This forearm houses a painting robot's elbow drive and carries its wrist. Take as datum the point where the elbow axis crosses the forearm's centre line. The drive bolts to a face 70 mm to one side, with a collar 113.9 mm across and 16.8 long, twelve M4 screws on a 124 mm circle and a 4 mm dowel on the same circle, midway between two screws on the side away from the wrist. It reaches 101 mm in from that face and ends in a 92 mm circuit board, whose plugs must be reachable with the drive in place; a separate cover will close that side. The wrist's spigot, 76.85 mm across and 14 long, enters an end face 467 mm from the elbow axis, with eight radial M4 screws 6.5 mm back from it. An 11 mm harness runs through; the earth wire from the shoulder ends on the forearm under an M4 screw, and the one to the wrist starts there under an M3 screw. The elbow's end stop gives up to 620 N m. The inside is held at 20 mbar against solvent mist; 60 a year.

A hollow right-angle bend with three openings is a natural casting: one sand core, held by a print through each opening, so it can't float. A356 keeps the arm light, and walls of about 5.5 mm pour well.

The root is 132 mm across. A ring 20 mm deep inside it takes the drive's 114 mm bore and threads. The 124 mm screw circle leaves only 2 mm of metal outside the M4 threads, so the jig must hold them true.

Opposite, the casting is cut off by a plane sloping at 28°. That opens an egg about 200 mm long and 112 wide, larger than the board, with six lugs for the cover's screws and two for earth wires.

The tube tapers to the wrist socket, 88 mm outside and 77 inside. Even the full 620 N m there would give under 40 MPa, screw holes included. Only the joints and screw holes are machined, from three sides and radially round the wrist socket.

The part in build123d (millimetres):

```python
"""Forearm."""

from dataclasses import dataclass
from functools import cache
from math import atan2, ceil, cos, degrees, hypot, radians, sin, sqrt, tan
from build123d import *

REACH = 1238
UPPER_ARM = 695
FOREARM = REACH - UPPER_ARM
A2_RANGE = 150
DOWEL_GRIP, DOWEL_PLAY = 0.03, 0.1  # a dowel's hole under it where it is pressed in, and over it where it slips in
NIP = 0.3  # a crossed roller bearing stands so far out of its seats, so that the screws clamp its rings at their least width too
CAST_BREAK = 0.5
STOCK = 2.5  # left on a casting wherever it is machined
RING_GROOVE_W = 1.9
RING_GROOVE_H = 1.15
DRILL_POINT = 140
PITCH = {2: 0.4, 2.5: 0.45, 3: 0.5, 4: 0.7, 5: 0.8, 6: 1, 8: 1.25, 20: 2.5}
CLEARANCE = {2: 2.4, 2.5: 2.9, 3: 3.4, 4: 4.5, 5: 5.5, 6: 6.6, 8: 9}
COUNTERBORE = {3: 6, 4: 7.5, 5: 9.5, 6: 11, 8: 14}
SUNK_HEAD, SUNK_BELOW = 2.24, 0.3  # ISO 10642 head over thread diameter; its depth under the face
CAP = "ISO4762"
BUTTON = "ISO7380"
GASKET_GAP = 2


class LARGE:
    """What the shoulder and elbow drives share behind the gear."""

    name = "Large"
    tube, tube_bore, tube_seat, tube_ring = 22, 18, 21.5, 20
    shaft_bore, seat, ring_seat = 24, 35, 30
    tube_seal, tube_bearing, tube_bearing_name = (22, 28, 4), (20, 27, 4), "6704"  # between rotor shaft and cable tube
    bearing, bearing_name, bearing_grams = (40, 52, 7), "6808", (15, 18)
    lip, wall, boss, spring = 2, 9, 60, (51.6, 46.5, 0.5, 2.4, 3.9)  # spring: wave washer's diameters, strip, working and free height
    key, key_depth = (5, 10), 3
    clip, clip_groove, clip_band, clip_lug = 1.5, 33, 3.9, 5.6  # DIN 471
    brake_d, brake_bore, brake_pcd, brake_m, brake_hub = 86, 48, 76, 4, 12
    ring, reader, reader_screw, reader_m, reader_lead = 49, (18.5, 33), 30, 2.5, 29
    post_angle, reader_angles = 0, (65, 270)  # the motor's reader, the output's
    lead_r, lead_angles = 41, {"motor encoder": 90, "output encoder": 277, "brake": 72}  # the sockets under the board's rim
    board_d, board_bore, board_flat = 92, 21, None
    sockets = {  # kind, x, y, angle, on the underside
        "motor": ("Motor plug", 42 * cos(radians(30)), -21, -30, False),
        "power rim": ("Power angle plug", 42 * cos(radians(30)), 21, 30, False),
        "power centre": ("Power plug", -26, 0, 0, False),
        "bus rim": ("Bus plug", 12, 22, 0, False),
        "bus centre": ("Bus plug", -16, -22, 0, False),
    }


ENCODER_PLATE_T = 5
RING_T = 2
RING_GAP = 0.3
BOARD_T = 1.6
BOARD_POST = 15
MAGNET_OUT = 2
STOP_GAP = 1
STOP_OVER = 2


def stacked(j):
    """Works out where each part of a drive lies along its axis. z = 0 is the mounting face, and the output points to -z."""
    r = j.rear
    j.race0 = j.nose + j.spigot
    j.race1 = j.race0 + j.race[2]
    j.hub0 = j.race0 + j.spigot
    j.cup0 = j.race1 + j.hub_t
    j.cup1 = j.cup0 + j.boss_t
    j.gear0 = j.cup0 + j.cup_drop
    j.gear1 = j.gear0 + j.gear_w
    j.cam0, j.cam1 = j.gear0 - 3, j.gear1 + 1
    j.cap0 = j.nose - j.cap_t
    j.cap1 = j.nose - NIP if j.stop_angle else j.nose
    j.rim1 = j.cap0 - j.rim_gap
    j.rim0 = j.rim1 - j.rim_t
    j.lug0 = j.rim1 + STOP_GAP if j.stop_angle else j.cap0
    j.dog1 = j.cap0 - STOP_GAP if j.stop_angle else j.rim1
    j.shield1 = j.gear1 + j.shield_t
    j.collar1 = j.shield1 + 3
    j.spring0 = j.cam1 + r.lip
    j.front0 = j.spring0 + r.spring[3]
    j.front1 = j.front0 + r.bearing[2]
    j.stack0 = max(j.front1 + 1 + MAGNET_OUT, j.shield1 + 1.5 + j.coil_out)
    j.stack1 = j.stack0 + j.stack
    j.wall0 = j.stack1 + j.coil_out + 2.5
    j.brake0 = j.wall0 + r.wall
    j.rear0 = j.brake0 - r.bearing[2]  # the fixed bearing: brake and brake hub hold its rings, so the gear's thrust can't shift the encoder
    j.plate0 = j.brake0 + j.brake_l
    j.plate1 = j.plate0 + ENCODER_PLATE_T
    j.ring0 = j.plate1 - RING_GAP - RING_T
    j.tail1 = j.ring0 - 1
    j.tail0 = j.tail1 - r.tube_bearing[2]
    j.shaft0 = j.cam0 - r.clip - 2.1
    j.board0 = j.plate1 + BOARD_POST
    j.board1 = j.board0 + BOARD_T
    j.coil_bore, j.coil_d = j.gap_d + 2.6, j.motor_d - 2 * j.stack_rim
    j.coil_r = (j.coil_bore + j.coil_d) / 4
    return j


@stacked
class A2:
    name, rear, speed = "A2", LARGE, 96
    size, ratio, rated, peak, gear_grams = 32, 100, 137, 333, (445, 178, 200)
    gear_d, gear_w, gear_pcd, gear_m, gear_l, teeth_d, cup_room = 110, 14, 100, 5, 35, 81.28, 84
    cup_drop, boss_d, boss_t, boss_bore, cup_pcd, cup_m, cup_l, washer_t = 23.8, 52, 6.8, 26, 40, 5, 20, 3
    race, race_pitch, race_kn, race_grams, seal = (60, 90, 13), 74, 24.3, (127, 173), (70, 78, 5)
    motor_d, stack, coil_out, gap_d, rotor_bore, stack_rim, slots, poles = 85, 23, 5.5, 63, 51, 2.2, 18, 20
    torque, motor_peak, amps, wire, motor_grams = 2.4, 6.7, 10.5, 2, (464, 191)
    barrel, shield_t, brake_torque, brake_watts, brake_l, brake_grams = 91, 6, 2, 12, 16, (370, 120)
    nose, nose_d, spigot, hub_t, collar = -50, 112, 3, 4, 114
    base_d, base_t, base_cone = 134, 8, None
    mount, mount_seat, mount_dowel = (124, 12, 15, 4, 12), 3.8, (4, 12, 180)
    cap_t, cap_screws, cap_dowel = 8, (101, 8, 22.5, 4, 12), (5, 90)
    rim_gap, rim_t, rim_d, pilot, dish, web, hub_screws = 20, 12, 112, 80, 60, 8, (47, 8, 22.5, 6, 16)
    hub_dowels = (52, 4, 10, 0)
    link, link_t, link_dowel = (94, 6, 30, 6, 14), 8, (8, 16, 180)
    stop_angle, buffer, buffer_r = A2_RANGE + STOP_OVER, (16, 12, 17), 48


class FORE:
    """The forearm's root is a right-angle bend: its barrel, toward -z, takes the drive, and its arm runs along +x to the wrist."""

    drive, centre = A2, 70
    r, r_arm, fan, wall, room_arm = 66, 62.5, (75, 68), 5.5, 57
    end, land, land_l, bore, bore_l, band = FOREARM - 76, 88, 13, 77, 15, 14
    screws, screw_m, screw_l, spigot_bore = 8, 4, 12, 60


FOREARM_TIP = 87
FOREARM_PAD, FOREARM_BORE_L = 20, 27
LID_HEIGHT, LID_TILT = -16, 28  # the elbow cover's joint face: above the forearm's plane, and its slope
LID_OPENING = ((-8, 56), (98, 38))  # two circles along that face: centre, radius
LID_SCREWS = [(u, side * v) for u, v in ((-37, 50), (45, 50), (121, 33)) for side in (-1, 1)]
LID_EARTH = [(83, 36), (83, -36)]  # two more lugs in the opening, for the earth wires from the shoulder and to the wrist
LID_FOOT = 4
LID_RIM = 12
LID_LUG = 6.5
FLIP = Rot(180, 0, 0)


class R(float):
    """Marks a corner of a section as rounded, not chamfered."""


def section(*corners, plane=Plane.XZ):
    """Half a turned piece. A corner is (diameter, z), with a chamfer or R(radius) as its third entry."""
    with BuildSketch(plane) as half:
        Polygon(*[(d / 2, z) for d, z, *_ in corners], align=None)
        for d, z, *edge in corners:
            if edge:
                corner = half.vertices().sort_by_distance((d / 2, z, 0))[0]
                (fillet if isinstance(edge[0], R) else chamfer)(corner, edge[0])
    return half.sketch


def polar(radius, angle):
    return radius * cos(radians(angle)), radius * sin(radians(angle))


def circle_of(d, count, phase=0):
    return [polar(d / 2, phase + 360 * k / count) for k in range(count)]


def facing(points, z, way):
    """Places on the level z from which a drill or screw goes along way * Z."""
    return [Pos(x, y, z) * (FLIP if way > 0 else Location()) for x, y in points]


def radial(d, count, axis):
    """Places round a diameter, each looking at the Z of axis."""
    return [axis * Rot(0, 0, 360 * (k + 0.5) / count) * Pos(d / 2, 0, 0) * Rot(0, 90, 0) for k in range(count)]


@dataclass
class Holes:
    """Like holes, each drilled along the -Z of its place."""

    name: str
    places: list
    d: float
    depth: float
    through: bool = True
    tap: float = 0
    pitch: float = 0
    tap_depth: float = 0
    ream: bool = False
    bore: float = 0
    bore_depth: float = 0
    sink: float = 0
    point: float = DRILL_POINT

    @property
    def drilled(self):
        return round(self.d - 0.1 * self.ream, 1)

    def cutter(self):
        pilot = self.drilled
        end = self.depth + (0.5 if self.through else self.ream)
        point = 0 if self.through else pilot / 2 / tan(radians(self.point / 2))
        if self.through:
            steps = [(self.tap or self.d, end)]
        elif self.tap or self.ream:
            full = self.tap_depth or self.depth
            steps = [(self.tap or self.d, full), (pilot, full), (pilot, end)]
        else:
            steps = [(self.d, end)]
        top = steps[0][0]
        if self.bore:
            mouth = [(self.bore, -0.5), (self.bore, self.bore_depth), (top, self.bore_depth)]
        elif self.sink:
            mouth = [(self.sink + 1, -0.5), (top, (self.sink - top) / 2)]
        else:
            mouth = [(top, -0.5)]
        with BuildPart() as cutter:
            revolve(section((0, 0.5), *[(d, -z) for d, z in mouth + steps], (0, -end - point)), Axis.Z)
        return cutter.part


def drill(patterns):
    for holes in patterns:
        cutter = holes.cutter()
        add([place * cutter for place in holes.places], mode=Mode.SUBTRACT)


def tap_drill(m, pitch):
    return round(m - pitch + 0.01, 1)


def tapped(name, places, m, engaged=None, through=None):
    """Tapped right through that thickness, or blind for a screw that goes in so far."""
    pitch = PITCH[m]
    if through:
        return Holes(name, places, tap_drill(m, pitch), through, tap=m, pitch=pitch)
    thread = ceil(2 * (engaged + 1.5 * pitch)) / 2
    return Holes(name, places, tap_drill(m, pitch), thread + round(1.5 * pitch + 0.15, 1), False, m, pitch, thread)


def dowelled(name, places, d, depth, through=True, fit=DOWEL_PLAY):
    return Holes(name, places, round(d + fit, 2), depth, through, ream=True)


def countersunk(name, places, m, depth):
    return Holes(name, places, CLEARANCE[m], depth, sink=round(SUNK_HEAD * m + 2 * SUNK_BELOW, 2))


@dataclass
class Screws:
    """Screws along Z, whose heads bear at seat and whose threads begin at face."""

    name: str
    points: list
    m: float
    length: float
    seat: float
    face: float
    kind: str = CAP

    @property
    def way(self):
        return 1 if self.face > self.seat else -1

    @property
    def places(self):
        return facing(self.points, self.seat, self.way)

    def threads(self, through=None):
        return tapped(self.name, facing(self.points, self.face, self.way), self.m, self.length - abs(self.face - self.seat), through)

    def clearance(self, z0=None, z1=None):
        """Their holes through a piece from z0 to z1, counterbored where it rises over the seat."""
        z0, z1 = self.seat if z0 is None else z0, self.face if z1 is None else z1
        sunk = max((self.seat - z0) * self.way, 0)
        return Holes(self.name, facing(self.points, z0, self.way), CLEARANCE[self.m], abs(z1 - z0), bore=COUNTERBORE[self.m] if sunk else 0, bore_depth=sunk)


def screw_circle(name, pattern, seat, face, kind=CAP):
    d, count, phase, m, length = pattern
    return Screws(name, circle_of(d, count, phase), m, length, seat, face, kind)


def ring_recess(d, z, way, depth=RING_GROOVE_H):
    """Corners of an O-ring's recess in the mouth of the bore d, which runs from z along way."""
    return [(d, z + way * depth, 0.3), (d + 2 * RING_GROOVE_W, z + way * depth), (d + 2 * RING_GROOVE_W, z)]


def mount_screws(j):
    return screw_circle("mounting screws", j.mount, -j.mount_seat, 0)


def mount_dowel_point(j):
    return [polar(j.mount[0] / 2, j.mount_dowel[2])]


ALONG_X = Rot(0, 90, 0)  # turns Z onto X


def bend(r, r_arm, fan, side=1):
    """A smooth right-angle bend round a ball of radius r. Its sections fan out from the inside corner, from the barrel (toward side * z) round to the arm (+x)."""
    px, pz = fan
    taper, rims = (r_arm - r) / px, []
    for k in range(17):
        c, s = polar(1, 90 * k / 16)
        reach = px * c + pz * s
        far = reach + sqrt(max(reach**2 - px**2 - pz**2 + r**2, 0))
        if pz - far * s > 0:
            far = (px + r) / c
        elif px - far * c > 0:
            far = (pz + r + taper * px) / (s + taper * c)
        near = (px - r) * c**2 + (pz - r_arm) * s**2
        middle, long = (far + near) / 2, (far - near) / 2
        wide = r + taper * max(px - middle * c, 0)
        plane = Plane((px - middle * c, 0, side * (pz - middle * s)), x_dir=(c, 0, side * s), z_dir=(s, 0, -side * c))
        arch = Edge.make_ellipse(max(long, wide), wide, plane, 0, 180)
        rims.append(Wire([arch, Edge.make_line(arch @ 1, arch @ 0)]))
    with BuildPart() as body:
        add(Solid.make_loft(rims))
        mirror(about=Plane.XZ)
    return body.part


def rod(*corners, along_x=False):
    """A solid of revolution through (diameter, station) corners."""
    with BuildPart() as body:
        revolve(section((0, corners[0][1]), *corners, (0, corners[-1][1]), plane=Plane.ZX if along_x else Plane.XZ), Axis.X if along_x else Axis.Z)
    return body.part


def socket_cut(b):
    """What is machined from the end that takes a spigot: the land for a rubber band that covers the screws, and the bore with its O-ring's recess."""
    with BuildPart() as cut:
        revolve(section((0, b.end - b.bore_l), (b.bore, b.end - b.bore_l), *ring_recess(b.bore, b.end, -1), (b.land, b.end), (b.land, b.end - b.land_l),
                        (b.land + 12, b.end - b.land_l), (b.land + 12, b.end + 9), (0, b.end + 9), plane=Plane.ZX), Axis.X)
    return cut.part


def socket_screw_places(b, below=0):
    return radial(b.land - 2 * below, b.screws, Pos(b.end - b.land_l / 2, 0, 0) * ALONG_X)


def socket_holes(b):
    return [countersunk("spigot screws", socket_screw_places(b), b.screw_m, (b.land - b.bore) / 2 + 0.5)]


LID = Plane((0, 0, LID_HEIGHT), x_dir=(cos(radians(LID_TILT)), 0, sin(radians(LID_TILT))), z_dir=(-sin(radians(LID_TILT)), 0, cos(radians(LID_TILT))))


def lid_screws():
    return Screws("elbow cover screws", LID_SCREWS, 4, 12, GASKET_GAP + LID_FOOT, 0, BUTTON)


def lid_outline(grow=0):
    """The egg of the forearm's opening: two circles and their tangents."""
    (u0, r0), (u1, r1) = LID_OPENING
    angle = degrees(atan2(sqrt((u1 - u0) ** 2 - (r0 - r1) ** 2), r0 - r1))
    (a, b), (c, d) = polar(r0 + grow, angle), polar(r1 + grow, angle)
    with BuildSketch() as egg:
        with BuildLine():
            ThreePointArc((u0 + a, b), (u0 - r0 - grow, 0), (u0 + a, -b))
            Line((u0 + a, -b), (u1 + c, -d))
            ThreePointArc((u1 + c, -d), (u1 + r1 + grow, 0), (u1 + c, d))
            Line((u1 + c, d), (u0 + a, b))
        make_face()
    return egg.sketch


def lid_opening(lugs=LID_SCREWS):
    with BuildSketch() as opening:
        add(lid_outline())
        with Locations(lugs):
            Circle(LID_LUG, mode=Mode.SUBTRACT)
        fillet([v for v in opening.vertices() if min(hypot(v.X - x, v.Y - y) for x, y in lugs) < LID_LUG + 0.01], 4)
    return opening.sketch


def forearm_skin(stock=0):
    b, tip = FORE, FORE.end - FORE.land_l
    with BuildPart() as skin:
        add(bend(b.r, b.r_arm, b.fan, -1))
        add(rod((2 * b.r, -b.centre - stock), (2 * b.r, -b.fan[1])))
        add(rod((2 * b.r_arm, b.fan[0]), (FOREARM_TIP, tip - 14, R(40)), (b.land + 3, tip - 3, R(8)), (b.land + 3, b.end + stock), along_x=True))
    return skin.part


def forearm_room(past=1):
    b, socket, collar = FORE, FORE.bore - 2 * STOCK, A2.collar - 2 * STOCK
    with BuildPart() as room:
        add(bend(b.r - b.wall, b.room_arm, b.fan, -1))
        add(rod((2 * b.room_arm, b.fan[0]), (FOREARM_TIP - 2 * b.wall + 1, b.end - 45), (socket, b.end - b.bore_l - 4), (socket, b.end + past), along_x=True))
        add(rod((2 * b.r + 2, -b.centre), (2 * b.r + 2, FOREARM_PAD - b.centre, R(4))), mode=Mode.SUBTRACT)  # the ring that carries the drive
        add(rod((collar, -b.centre - past), (collar, FOREARM_PAD - b.centre + 1)))
        split(bisect_by=LID.offset(-LID_RIM), keep=Keep.BOTTOM)
        extrude(LID.offset(-LID_RIM) * lid_opening(LID_SCREWS + LID_EARTH), LID_RIM + past)
    return room.part


def mount_cut(j, depth):
    """The bore for a drive's collar, with its O-ring's recess, from the mounting face z = 0."""
    return rod((j.collar + 2 * RING_GROOVE_W, -1), *ring_recess(j.collar, 0, 1)[1::-1], (j.collar, depth))


def mount_holes(j):
    d, length, _ = j.mount_dowel
    return [mount_screws(j).threads(), dowelled("mounting dowel", facing(mount_dowel_point(j), 0, 1), d, length / 2 + 0.5 * bool(j.base_cone), False, -DOWEL_GRIP)]


def moved(patterns, place):
    for holes in patterns:
        holes.places = [place * p for p in holes.places]
    return patterns


def forearm_holes():
    earth = [tapped(name, facing([at], 0, -1), m, 2 * m - TERMINAL_T) for name, at, m in zip(("earth screw", "earth screw for the wrist"), LID_EARTH, (4, 3))]
    return moved(mount_holes(A2), Pos(0, 0, -FORE.centre)) + moved([lid_screws().threads(), *earth], LID.location)


@cache
def make_forearm():
    with BuildPart() as casting:
        add(forearm_skin())
        split(bisect_by=LID, keep=Keep.BOTTOM)
        add(forearm_room(), mode=Mode.SUBTRACT)
        add([Pos(0, 0, -FORE.centre) * mount_cut(A2, FOREARM_BORE_L), socket_cut(FORE)], mode=Mode.SUBTRACT)
        seats = casting.faces().filter_by(LID).sort_by(Axis(LID.origin, LID.z_dir))[-1], casting.faces().sort_by(Axis.Z)[0]
        chamfer([edge for seat in seats for edge in seat.outer_wire().edges()], CAST_BREAK)
        drill(forearm_holes() + socket_holes(FORE))
    return casting.part


TERMINAL_T = 1


def point(frame, *xyz):
    return [round(v, 3) for v in (frame * Pos(*xyz)).position]


result = make_forearm()
```
